In each of a servo motor's eighteen stator slots lie two coils of different phases, with a gap between them that the winding needle left. Something must fill it and keep the phases apart.

- The gap is 1.5 wide and 11 deep, from the slot's liner to its closing strip.
- The coils are 66 long, and their ends bend away from each other.
- It goes in lengthwise from one end, after winding, past enamel that must not be scratched.
- 400 V between phases, from an inverter whose pulses reach 560 V and more, at about 130 °C; varnish then soaks the whole winding.
- 9,000 a year.

A flat strip does the job if it is stiff enough to be pushed 65 mm without buckling. Aramid paper pressed to board is, and it stands 220 °C and takes up varnish.

At 1.2 thick it has 0.3 mm of play in the gap, so it slides in and the varnish fixes it. Its width of 10.7 nearly fills the depth. Its length of 65 ends half a millimetre inside the coils at both ends, where they already part. Corners of R1 lead it in past the ends of the liner and the closing strip; the enamel lies beside its flat faces, where the play and the parting coil ends help its front edge in. A steel-rule die cuts the outline cheaply in these numbers.

The model, in build123d:

```python
"""Phase barrier."""

from build123d import *

SHEET_T, SHEETS = 0.35, 143
STACK_L = SHEETS * SHEET_T
PAPER_CORNER_R = 1
CREEPAGE = 4  # coil to iron for 400 V, IEC 60664-1: the liners overhang the stack by this
COIL_HEAD = 2.75
CROWN_R = 1.2  # the wire bends round this on each end insulator
CROWN_H = CREEPAGE + CROWN_R
COIL_L = STACK_L + 2 * (CROWN_H + COIL_HEAD)
BARRIER_T, BARRIER_W, BARRIER_L = 1.2, 10.7, COIL_L - 1  # a stiff strip that slides into the lane

with BuildPart() as barrier:
    with BuildSketch():
        RectangleRounded(BARRIER_L, BARRIER_W, PAPER_CORNER_R)
    extrude(amount=BARRIER_T)

result = barrier.part
```
